The upper strand of a model forklift's lifting chain ends at a fixed tower. This piece connects the two, and its position sets the fork's height.

Measured from the chain pin, in mm:

- The last link arrives from above with a tongue 3.1 wide and 2.45 in radius. It turns on a knurled pin, 2 × 8, which stays fixed in this piece.
- The chain is 9 wide. A sliding mast passes 2.75 in front of the pin.
- The tower has an upright groove, 6.5 wide, starting 3.25 behind the pin and ending 7.05 behind it. Its closed top is 0.55 below the pin at the highest setting.
- An M2 × 6 screw comes from behind, 4.2 below the pin, through 2.0 of wall and washer in all. The piece is set over 3.5 of height and clamped.
- Pull: up to 12 N upward.
- Dry rooms; 50 a year.

A half link with a lug on its back is enough. Two ears, 3.4 mm apart, take the tongue with 0.15 mm a side. The pin sits in a blind 2.1 mm hole, where its knurl bites and it can't come out at the far side.

Below the pin, the front face is 1.95 mm from its axis and clears the mast by 0.8 mm; the round head clears it by 0.3 mm. The lug is 6 mm wide, which lets it slide in the groove without turning, and it reaches the groove's floor, so the screw clamps it solidly. Of the 6 mm screw, 4 mm enter the lug; the 1.6 mm pilot is 4.5 mm deep. Whether the clamp alone holds 12 N at a lower setting is to be tested.

PLA is strong enough if the pull runs along the layers. So the piece is filament printed solid with its lug pointing up, and supports under the overhangs.

CAD program (FreeCAD, mm):

```python
"""Anchor. The origin is on the pin's axis, midway between the ears; z points down in the tower, and y toward the mast."""

import FreeCAD as App
import Part
from FreeCAD import Vector

PLAY = 0.25  # sliding faces, a side
FIT = 0.1  # seats, a side
LINK_PLAY = 0.15
LEAD_IN = 0.4
PILOT_D = 1.6
PIN_SEAT = 2.1
PIN_LEAD = 0.3
MAST_Y = -56
LANE = 6.5
LINK_W = 9
TONGUE_W = 3.1
EAR_R, TONGUE_R, WAIST, HORN = 2.75, 2.45, 0.8, 1.9
LINK_PIN = 8
END_L, END_LUG_W, END_LUG_Z, END_LUG_Y, END_SCREW_Z, END_PILOT = 7.2, 6, 0.8, -39.7, 4.2, 4.5  # half link, lug and screw; END_LUG_Y is the groove's floor, from the same zero as MAST_Y


def block(x0, x1, y0, y1, z0, z1):
    """A box between six faces."""
    return Part.makeBox(abs(x1 - x0), abs(y1 - y0), abs(z1 - z0), Vector(min(x0, x1), min(y0, y1), min(z0, z1)))


def lead_in(diameter, x, way, size=PIN_LEAD):
    """The countersink of a hole whose mouth lies at x, and which runs on toward +x (1) or -x (-1)."""
    return Part.makeCone(diameter / 2 + size, diameter / 2 - size, 2 * size, Vector(x, 0, 0), Vector(way, 0, 0))


CHAIN_REAR = MAST_Y + LANE + EAR_R


def knuckle_room(x0, x1, z, way):
    """What a neighbour's knuckle sweeps round the pin at z, from x0 to x1; the neighbour lies toward +z (1) or -z (-1)."""
    swing = EAR_R + PLAY
    middle = z + way * (swing - HORN)
    room = Part.makeCylinder(swing, x1 - x0, Vector(x0, 0, z), Vector(1, 0, 0))
    return room.multiFuse([
        block(x0, x1, -2 * swing, 2 * swing, middle - swing, middle + swing),
        block(x0, x1, 0, 2 * swing, z - swing, z + swing),
    ]).removeSplitter()


def pin_room():
    """A pin's blind seat through two ears at the origin, with a lead-in at each."""
    seat = Part.makeCylinder(PIN_SEAT / 2, LINK_PIN + FIT, Vector(LINK_W / 2 - LINK_PIN - FIT, 0, 0), Vector(1, 0, 0))
    return seat.multiFuse([lead_in(PIN_SEAT, x, -1) for x in (LINK_W / 2, -TONGUE_W / 2 - LINK_PLAY)]).removeSplitter()


def chain_end(way):
    """Half a link from its pin at the origin along +z or -z, with the lug that is clamped to the tower."""
    back, relief = CHAIN_REAR - END_LUG_Y, EAR_R - WAIST
    body = Part.makeCylinder(TONGUE_R, LINK_W, Vector(-LINK_W / 2, 0, 0), Vector(1, 0, 0))
    body = body.multiFuse([
        block(-LINK_W / 2, LINK_W / 2, -TONGUE_R, relief, 0, way * END_L),
        block(-END_LUG_W / 2, END_LUG_W / 2, back, -EAR_R - PLAY, way * END_LUG_Z, way * END_L),
        block(-END_LUG_W / 2, END_LUG_W / 2, back, 0, way * (HORN + LEAD_IN), way * END_L),
    ]).removeSplitter()
    pilot = Part.makeCylinder(PILOT_D / 2, END_PILOT, Vector(0, back, way * END_SCREW_Z), Vector(0, 1, 0))
    return body.cut(pilot)


part = chain_end(1)
part = part.cut(knuckle_room(-TONGUE_W / 2 - LINK_PLAY, TONGUE_W / 2 + LINK_PLAY, 0, -1))
part = part.cut(pin_room())

result = part.removeSplitter()
Part.show(result)
```
